- The end housing of a robot arm: it holds the tool flange and a socket for the gripper's cable.
- Datum: its top face, depths measured downward.
- Above: an adapter skirt 81.96 mm across enters by 2 mm. It has four M5 threads on a 74 mm circle at 45° and every 90°, for M5 x 45 screws from below, and two 3 mm pin holes at 145° and 215°. The visible ring above is 88 mm across.
- Below: a flange 62.96 mm across and 12 mm thick, its tool face at 55 mm. On a 50 mm circle it has four M4 threads from 22.5° and two 4 mm pin holes at 90° and 270°.
- Cable socket: M12 x 1 thread at 180°, 32 mm deep, its seat 41 mm from the axis.
- Inside: four M3 posts on the 50 mm circle from 67.5°, carrying a board.
- Load: 70 N m twist, 128 N. IP65; hands touch it. 200 a year.

A cup, open at the top and closed by the flange below, is turned from 6061 bar. It tapers from 88 to 86 mm and ends in a 5 mm round. The edges are broken, and the piece is tumbled before painting, because people touch it.

The long M5 screws run inside the wall, with their heads sunk in wells of 9 mm. That needs a wall of 12 to 13 mm round the 62 mm bore. Twelve blind holes, 8 mm wide and 30 mm deep, take about 50 g out of it again. They skip the side of the cable socket.

The flange sits in a 63 mm recess against a 4.5 mm floor. Two 4 mm pins can carry the twist without friction: 70 / 0.025 / 2 = 1,400 N each, or 111 MPa in shear. For both to share it, their holes are reamed through floor and flange together, so the two pieces stay a pair. A 20 mm spot face gives the cable socket a flat seat for its seal.

CAD program (FreeCAD, mm):

```python
"""Tool head. z points up, and the top face, from which the brief measures depths, lies at z = -30."""

import math
import FreeCAD as App
import Part
from FreeCAD import Vector

PRESS = 0.02  # interference of a hardened pin in the piece that keeps it
LEAD_IN = 0.5
BREAK = 0.3  # off the edges that a hand meets
CLEAR = {2: 2.4, 2.5: 2.9, 3: 3.4, 4: 4.5, 5: 5.5, 6: 6.6, 8: 9, 10: 11}
DRILL_POINT = 118
OUTER_D = 88
LIGHT_TOP, LIGHT_H, LIGHT_BORE = -20, 10, 82
HEAD_END, HEAD_END_D, HEAD_ROUND = -79, 86, 5
HEAD_BORE, HEAD_FLOOR, HEAD_PILOT = 62, -68.5, 2
HEAD_KEY, HEAD_KEY_TURNS = (3, 8), (145, 215)  # pins that clock the head on the adapter and back up its screws' grip
HEAD_PCD = 74
HEAD_M = 5
HEAD_WELL = (9, 8)
HOLLOW_PCD, HOLLOW_D, HOLLOW_DEPTH, HOLLOW_STEP = 73, 8, 30, 17  # holes that lighten the head's wall
FLANGE_FACE, FLANGE_T = -85, 12
FLANGE_KEY = (4, 8)
FLANGE_KEY_TURNS = (90, 270)
FLANGE_D = 63
FLANGE_PCD = 50
FLANGE_RECESS = (31.5, 6)
TOOL_SOCKET_Z = -62
TOOL_SOCKET_R = 41
TOOL_SOCKET_SEAT = 20
TOOL_SOCKET_M = 12
LIGHT_END = LIGHT_TOP - LIGHT_H
X, Y, Z = Vector(1, 0, 0), Vector(0, 1, 0), Vector(0, 0, 1)


def tan(degrees):
    return math.tan(math.radians(degrees))


def section(*corners):
    """Half section of a round piece, from corners (diameter, z) or (diameter, z, chamfer)."""
    points, out = [Vector(c[0] / 2, 0, c[1]) for c in corners], []
    for k, corner in enumerate(corners):
        here, neighbours = points[k], (points[k - 1], points[(k + 1) % len(points)])
        out += [here + (p - here).normalize() * corner[2] for p in neighbours] if len(corner) == 3 else [here]
    return out


def turned(points):
    return Part.Face(Part.makePolygon(points + points[:1])).revolve(Vector(0, 0, 0), Z, 360)


def spaced(count, start=0):
    return [start + k * 360 / count for k in range(count)]


def on_face(pcd, turns, z, looks=1):
    """Places on a bolt circle; their z points out of the face, which looks along +z or -z."""
    seat = App.Placement(Vector(pcd / 2, 0, z), App.Rotation(X, 0 if looks > 0 else 180))
    return [App.Placement(Vector(0, 0, 0), App.Rotation(Z, turn)) * seat for turn in turns]


def holes(places, d, depth, blind=False, reamed=False, well=()):
    """Cutters for a pattern of like holes. well: a counterbore's diameter and depth."""
    mouth = [(well[0], 1), (well[0], -well[1]), (d, -well[1])] if well else [(d, 1)]
    end = [(d, -depth)]
    if blind:
        drill_d, drill_depth = d, depth
        if reamed:
            drill_d, drill_depth = round(d - 0.2, 1), depth + 1.0
            end += [(drill_d, -depth), (drill_d, -drill_depth)]
        end.append((0, -drill_depth - drill_d / 2 / tan(DRILL_POINT / 2)))
    else:
        end.append((0, -depth))
    cutter = turned(section((0, 1), *mouth, *end))
    return [cutter.transformed(place.toMatrix()) for place in places]


recess, seat = FLANGE_FACE + FLANGE_T, LIGHT_END - HEAD_PILOT
head = turned(section(
    (FLANGE_D, HEAD_END, LEAD_IN), (HEAD_END_D, HEAD_END), (OUTER_D, LIGHT_END, BREAK), (LIGHT_BORE, LIGHT_END, LEAD_IN), (LIGHT_BORE, seat),
    (HEAD_BORE, seat, 0.3), (HEAD_BORE, HEAD_FLOOR), (FLANGE_RECESS[0], HEAD_FLOOR), (FLANGE_RECESS[0], recess), (FLANGE_D, recess)))
rim = [e for e in head.Edges if isinstance(e.Curve, Part.Circle) and abs(e.Curve.Radius - HEAD_END_D / 2) < 1e-4]
head = head.makeFillet(HEAD_ROUND, rim)

floor = HEAD_FLOOR - recess

head_screws = holes(on_face(HEAD_PCD, spaced(4, 45), HEAD_END, -1), CLEAR[HEAD_M], LIGHT_END - HEAD_END, well=HEAD_WELL)
flange_screws = holes(on_face(FLANGE_PCD, spaced(4, 22.5), recess, -1), CLEAR[4], floor)
posts = holes(on_face(FLANGE_PCD, spaced(4, 67.5), recess, -1), 3, floor)

# Their holes are reamed through the head's floor and the flange together.
flange_keys = holes(on_face(FLANGE_PCD, FLANGE_KEY_TURNS, recess, -1), FLANGE_KEY[0] - PRESS, floor)

socket_place = App.Placement(Vector(-TOOL_SOCKET_R - 3, 0, TOOL_SOCKET_Z), App.Rotation(Y, -90))
tool_socket = holes([socket_place], TOOL_SOCKET_M, TOOL_SOCKET_R + 4 - HEAD_BORE / 2, well=(TOOL_SOCKET_SEAT, 3))

# Between the screws, except on the socket's side.
turns = [side + HOLLOW_STEP * (k - 1.5) for side in (-90, 0, 90) for k in range(4)]
head_hollows = holes(on_face(HOLLOW_PCD, turns, seat), HOLLOW_D, HOLLOW_DEPTH, blind=True)

head_keys = holes(on_face(HEAD_PCD, HEAD_KEY_TURNS, seat), HEAD_KEY[0] - PRESS, HEAD_KEY[1] / 2, blind=True, reamed=True)

result = head.cut(head_screws + flange_screws + posts + flange_keys + tool_socket + head_hollows + head_keys).removeSplitter()
Part.show(result)
```
